This part carries a robot joint's output, up to 101 N m, from the gear to the next hollow link; 2,000 are needed a year. Measure from its gear-side face. The gear's output ring, 68.94 mm across, enters 17 mm deep and has sixteen M3 threads on a 62 mm circle, for 12.9 screws at 2 N m. The link's collar, 83 mm in the bore and 90 mm outside, covers 1.5 to 12.5 mm. Ten radial M4 × 10 screws hold it at 7.3 mm, every 30° from 45°, with their heads level with the collar. A 3 mm pin at 150° and 3.8 mm clocks it. In the centre sit a 22 × 3 mm seal on the motor's 16 mm shaft and, beyond it, a pressed-in cable tube with a 12.55 mm seat 3 mm long. A fixed band of 92 mm bore surrounds the joint.

The gear ring and the link overlap along the axis, so the flange is a cup: the ring sits inside it and the collar outside. It is turned from 6061-T6 in two chuckings. An M3 screw at 2 N m pulls about 3.3 kN, which presses 227 MPa under its head. T6 bar bears that; an untreated casting would not.

Sixteen such screws hold 16 × 3,333 × 0.15 × 0.031 = 248 N m by friction, well above 101. They pass a floor 3.5 mm thick.

The cup's wall is 7 mm, from 69 to 82.96 mm. The radial M4 screws get 6.5 mm of thread and end 0.5 mm short of the gear ring. A 1.5 mm lip, 90 mm across, stops the collar and stays 1 mm inside the band. In the middle the floor thickens to a 28 mm hub, 6 mm deep: half houses the seal, half the tube's 12.5 mm H7 seat.

The part in FreeCAD (millimetres):

```python
"""Output flange large. A cup over the gear's output ring."""

import math
import FreeCAD as App
import Part
from FreeCAD import Vector

CLEAR = {2.5: 2.9, 3: 3.4, 4: 4.5, 5: 5.5, 6: 6.6}
LEAD_IN = 0.4
SLIP, TIGHT = 0.04, 0.02  # clearance of a pilot or a glued seat, and interference of a press fit in metal


class Size:
    """One size of joint module. z runs toward the output, from the edge of the link that holds the motor."""

    def __init__(self, d, width, collar, lip, screw, screw_z, screw_step, gear_length, race_d, output_circle, output_screws):
        self.d = d  # over the band
        self.width = width  # from link to link
        self.collar = collar
        self.lip = lip
        self.screw = screw  # radial screws
        self.screw_z = screw_z  # from the link's edge
        self.screw_step = screw_step  # degrees
        self.gear_length = gear_length
        self.race_d = race_d
        self.output_circle = output_circle
        self.output_screws = output_screws

    r = property(lambda s: s.d / 2)
    band_r = property(lambda s: s.r - BAND_T)
    collar_r = property(lambda s: s.band_r - BAND_PLAY)
    bore_r = property(lambda s: s.collar_r - WALL)
    screw_angles = property(lambda s: range(FIRST_SCREW, 361 - FIRST_SCREW, s.screw_step))
    gear_z = property(lambda s: s.collar + s.lip)
    output_z = property(lambda s: s.width - s.gear_z)
    ring_z = property(lambda s: s.gear_z + s.gear_length)
    cup_depth = property(lambda s: s.ring_z - s.output_z)


LARGE = Size(d=94, width=44, collar=11, lip=1.5, screw=4, screw_z=5.2, screw_step=30,
             gear_length=36, race_d=69, output_circle=62, output_screws=16)
BAND_T = 1
BAND_PLAY = 1
FIRST_SCREW = 45  # none nearer to 0, where the link's own bend is in the driver's way
PIN_ANGLE, PIN_D, PIN_DEPTH, PIN_INSET = 210, 3, 3, 2.3
NOSE_D, SEAL_WALL, SEAL_T = 16, 3, 3
TUBE_SEAT_D = 12.5
OUTPUT_FLOOR, OUTPUT_HUB, OUTPUT_HUB_D = 3.5, 6, 28
WALL = 3.5


def polar(r, angle):
    return r * math.cos(math.radians(angle)), r * math.sin(math.radians(angle))


def bolt_circle(d, count):
    first = 180 / count
    return [polar(d / 2, first + k * 360 / count) for k in range(count)]


def radial(r, angle, z):
    """A place on a round face, with its z pointing outward."""
    turn = App.Placement(Vector(0, 0, 0), App.Rotation(Vector(0, 0, 1), angle))
    return turn * App.Placement(Vector(r, 0, z), App.Rotation(Vector(0, 1, 0), 90))


def half_section(points):
    """The face of a round piece from (radius, z) corners."""
    corners = [Vector(r, 0, z) for r, z in points]
    return Part.Face(Part.makePolygon(corners + corners[:1]))


def drill(piece, places, d, depth):
    """Holes into the piece, each down the -z of its place."""
    hole = Part.makeCylinder(d / 2, depth, Vector(0, 0, -depth))
    return piece.cut([hole.transformed(place.toMatrix()) for place in places])


def level(points, z):
    """Places at one height."""
    return [App.Placement(Vector(x, y, z), App.Rotation()) for x, y in points]


def flange_outside(s):
    spigot, hub, floor, top = s.bore_r - SLIP / 2, OUTPUT_HUB_D / 2, s.cup_depth + OUTPUT_FLOOR, s.cup_depth + OUTPUT_HUB
    return [(s.collar_r, 0), (s.collar_r, s.lip), (spigot, s.lip), (spigot, floor - LEAD_IN), (spigot - LEAD_IN, floor), (hub, floor), (hub, top - LEAD_IN), (hub - LEAD_IN, top)]


def flange_inside(s):
    cup, seal, seat, top = s.race_d / 2, NOSE_D / 2 + SEAL_WALL, TUBE_SEAT_D / 2, s.cup_depth + OUTPUT_HUB
    return [(cup + LEAD_IN, 0), (cup, LEAD_IN), (cup, s.cup_depth), (seal + 0.3, s.cup_depth), (seal, s.cup_depth + 0.3), (seal, s.cup_depth + SEAL_T),
            (seat, s.cup_depth + SEAL_T), (seat, top - 0.3), (seat + 0.3, top)]


s = LARGE

section = half_section(flange_outside(s) + flange_inside(s)[::-1])
flange = section.revolve(Vector(0, 0, 0), Vector(0, 0, 1), 360)
flange = drill(flange, level(bolt_circle(s.output_circle, s.output_screws), s.cup_depth + OUTPUT_FLOOR), CLEAR[3], OUTPUT_FLOOR)
flange = drill(flange, [radial(s.bore_r, a, s.gear_z - s.screw_z) for a in s.screw_angles], s.screw, s.bore_r - s.race_d / 2 + 0.5)
flange = drill(flange, [radial(s.bore_r, -PIN_ANGLE, s.lip + PIN_INSET)], PIN_D - TIGHT, PIN_DEPTH + 1)

result = flange
Part.show(result)
```
